Please design the post of a wall-mounted squat rack. It stands on the floor on a plastic foot, and it lifts and swings back to the wall for storage. Heights are from its lower end. M16 bolts cross it from side to side at 482.6, 1,930.4 and 2,235.2 mm. A 16 mm lock pin crosses at 330.2 mm, 6.4 mm toward the wall from the centre line. Two rubber buffers with M6 studs sit on its back at 30 and 1,778 mm. Customers' attachments are made for 3 inch square posts: 1 inch pins through front and back on a 50.8 mm pitch from 635 to 1,803 mm, 1 inch pins from side to side at 1,397 and 1,549 mm, and 5/8 inch pins elsewhere. A barbell puts 2,225 N on it 104 mm ahead of its axis; a pull-up user bends it by 610 N·m at 1,803 mm. Weight is tight, and steel bars will knock it. We make 4,000 a year.

Square steel tube gives flat faces for attachments on all sides. I take S235 at 75 mm, the stock size next to 3 inch, at the price of 1.2 mm more play. The wall is 3 mm. At the top 26 mm hole pair the user's load gives 610,000 / 13,700 = 45 MPa, so more wall would only add weight.

The length is 2,286 mm, which leaves 51 mm above the top bolt. The 24 working holes from front to back and the two from side to side are drilled 26 mm, because powder coat closes them to 25.8 mm and a 25.4 mm pin must still enter. Holes for 5/8 inch pins and the lock pin are 17 mm; the three for the M16 bolts are a closer 16.5 mm. The buffers screw into M6 threads tapped in the back wall.

The tube is sawn, then drilled and tapped in a jig, which keeps each hole in line through both walls. The threads are plugged for coating.

CAD program (FreeCAD, mm):

```python
"""Upright."""

import math
import FreeCAD as App
import Part
from FreeCAD import Vector

INCH = 25.4
PLATE = 8
TUBE = 75  # the stock size next to 3 inch tube
TUBE_R, TUBE_L = 6, 90 * INCH
TUBE_WALL = 3  # 11 gauge
BOLT_HOLE = 17  # for 5/8 inch attachments and the 16 mm lock pin
PIVOT_HOLE = 16.5  # a close fit on the M16 bolts of the pivots and the pull-up frame
CUP_HOLE = 26  # 25.8 once coated, for the 25.4 mm pins of 1 inch attachments
LOW_AT = 19
BRACE_AT = 76
TOP_AT = 88
BUFFER_AT = (30, 70 * INCH)
BUFFER_H = 19
ARM_L = 18.25 * INCH
LOCK_AT = 6 * INCH
M6 = (6, 10)
PIVOT_OUT = 45  # from the wall to the wall pivots of the arms that carry the post; folded, the arms stop 2.4 degrees off the vertical
SCREW_D = M6[0]
LEAN = math.asin((PLATE + BUFFER_H + TUBE / 2 - PIVOT_OUT) / ARM_L)  # the folded arms, off the vertical
FRONT_HOLES = {(0, n * INCH): d for d, row in ((BOLT_HOLE, range(3, 22, 3)), (CUP_HOLE, range(25, 72, 2)), (BOLT_HOLE, range(74, 90, 3))) for n in row}
SIDE_HOLES = {(0, n * INCH): d for d, row in ((BOLT_HOLE, (7, *range(25, 50, 6), *range(67, 89, 3))), (CUP_HOLE, (55, 61)),
                                              (PIVOT_HOLE, (LOW_AT, BRACE_AT, TOP_AT))) for n in row}
SIDE_HOLES[LOCK_AT * math.sin(LEAN), LOW_AT * INCH - LOCK_AT] = BOLT_HOLE  # the lock hole lies 6 mm off the middle, on the line of the folded arm, which the lock pin also crosses


def square_bar(size, radius):
    bar = Part.makeBox(size, size, TUBE_L, Vector(-size / 2, -size / 2, 0))
    return bar.makeFillet(radius, [e for e in bar.Edges if e.Length > TUBE_L / 2])


bore = square_bar(TUBE - 2 * TUBE_WALL, TUBE_R - TUBE_WALL)
upright = square_bar(TUBE, TUBE_R).cut(bore)

upright = upright.cut([
    Part.makeCylinder(d / 2, 2 * TUBE, Vector(x, -TUBE, z), Vector(0, 1, 0))
    for (x, z), d in FRONT_HOLES.items()
])
upright = upright.cut([
    Part.makeCylinder(d / 2, 2 * TUBE, Vector(-TUBE, y, z), Vector(1, 0, 0))
    for (y, z), d in SIDE_HOLES.items()
])

upright = upright.cut([
    Part.makeCylinder(SCREW_D / 2, 2 * TUBE_WALL, Vector(0, TUBE / 2, z), Vector(0, -1, 0))  # tapped M6
    for z in BUFFER_AT
])

result = upright
Part.show(result)
```
